Tread for the driven wheel of a 182 g desktop robot car. Lengths in mm from the wheel's middle plane and the axle.

- Hub: rim 29.6 in diameter, from 5 inboard to 5.5 outboard. A ridge round its middle stands 0.7 high, 4 wide at the foot and 2.6 at the top.
- The axle runs 21.5 above the floor.
- Chassis: its edge is 10 inboard, and its notch reaches 23 ahead of and behind the axle.
- Outboard, 9 is free: the car is 96 wide, and its wheels' middle planes are 78 apart.
- Fitted by a pupil's hands, without glue or tools.
- Carries 0.67 N when driving and 10.5 N when someone leans on the car; drives with 12 mN m, 45 at its peak.
- Must climb a 2 mm mat edge.
- Runs indoors on tables, paper and mats.
- 20,000 a year.

Grip on paper and an edge to climb call for soft rubber: natural rubber, compression moulded. The two mould halves meet on the tread's middle rib. The cured tyre is stretched to strip it out, so the hollow and the wavy grooves need no slides.

The bore is 28.6 mm against a rim of 29.6, a stretch of 3.5%, which holds the tyre without glue. A bead sits on either side of the hub's ridge and keeps the tyre from walking off sideways.

Between beads and tread the tyre is a hollow shell, 9.4 mm wide inside. That saves about 2 g and lets the tread give. The tread is 3.9 mm thick at the crown and 2.0 under the grooves.

Nineteen grooves cross the tread, bridged by the middle rib, their walls sloped by 12 degrees. At 18 mm wide, the tyre clears the chassis by 1.0 mm.

CAD program (build123d, mm):

```python
"""Tyre."""

from math import radians, tan
from build123d import *

WHEEL_D = 43
TYRE_W = 18
TYRE_SHOULDER, TYRE_SIDE_R, TYRE_MOUTH_R, TYRE_STRETCH = (20.9, 7), 19.2, 15.5, 0.5
GROOVES, GROOVE_W, GROOVE_FLOOR_R, GROOVE_WAVE, GROOVE_SPAN, GROOVE_DRAFT = 19, 2.7, 19.6, 1.3, 11, 12
TREAD_RIB_W, TREAD_RIB_R = 0.7, 21.2
HUB_R = 14.8
HUB_FACE = 5.5
RIDGE_H = 0.7
RIDGE_FOOT = 4
HOLLOW_R, HOLLOW_W, HOLLOW_FILLET = (16, 17.6), 9.4, 0.7  # the tyre is a shell, open to the rim
WHEEL_R = WHEEL_D / 2
SIDES = (1, -1)  # left, right


def tread_groove():
    """One S-shaped groove across the tread, bridged by the middle rib."""
    with BuildPart(mode=Mode.PRIVATE) as groove:
        for depth in (WHEEL_R - GROOVE_FLOOR_R, -TREAD_RIB_W):
            walls = [s * (GROOVE_W / 2 - depth * tan(radians(GROOVE_DRAFT))) for s in SIDES]
            with BuildSketch(Plane.YZ.offset(WHEEL_R - depth)):
                with BuildLine():
                    for s in SIDES:
                        for u in walls:
                            ThreePointArc((u, 0), (u + s * GROOVE_WAVE, s * GROOVE_SPAN / 2), (u, s * GROOVE_SPAN))
                        Line(*[(u, s * GROOVE_SPAN) for u in walls])
                make_face()
        loft(ruled=True)
        Cylinder(TREAD_RIB_R, TREAD_RIB_W, mode=Mode.SUBTRACT)
    return groove.part


side, bore = TYRE_W / 2, HUB_R - TYRE_STRETCH
half_bore = [(TYRE_SIDE_R, side), (TYRE_MOUTH_R, side), (bore, HUB_FACE), (bore, RIDGE_FOOT / 2), (bore + RIDGE_H, RIDGE_FOOT / 2),
             (HOLLOW_R[0], HOLLOW_W / 2), (HOLLOW_R[1], HOLLOW_W / 2)]
with BuildPart() as tyre:
    with BuildSketch(Plane.XZ) as section:
        with BuildLine():
            crown = ThreePointArc((TYRE_SHOULDER[0], -TYRE_SHOULDER[1]), (WHEEL_R, 0), TYRE_SHOULDER)
            TangentArc(crown @ 1, (TYRE_SIDE_R, side), tangent=crown % 1)
            TangentArc(crown @ 0, (TYRE_SIDE_R, -side), tangent=-(crown % 0))
            Polyline(*half_bore, *[(r, -z) for r, z in reversed(half_bore)])
        make_face()
        fillet([v for v in section.vertices() if abs(abs(v.Y) - HOLLOW_W / 2) < 1e-4], HOLLOW_FILLET)
    revolve(axis=Axis.Z)
    groove = tread_groove()
    with PolarLocations(0, GROOVES):
        add(groove, mode=Mode.SUBTRACT)

result = tyre.part
```
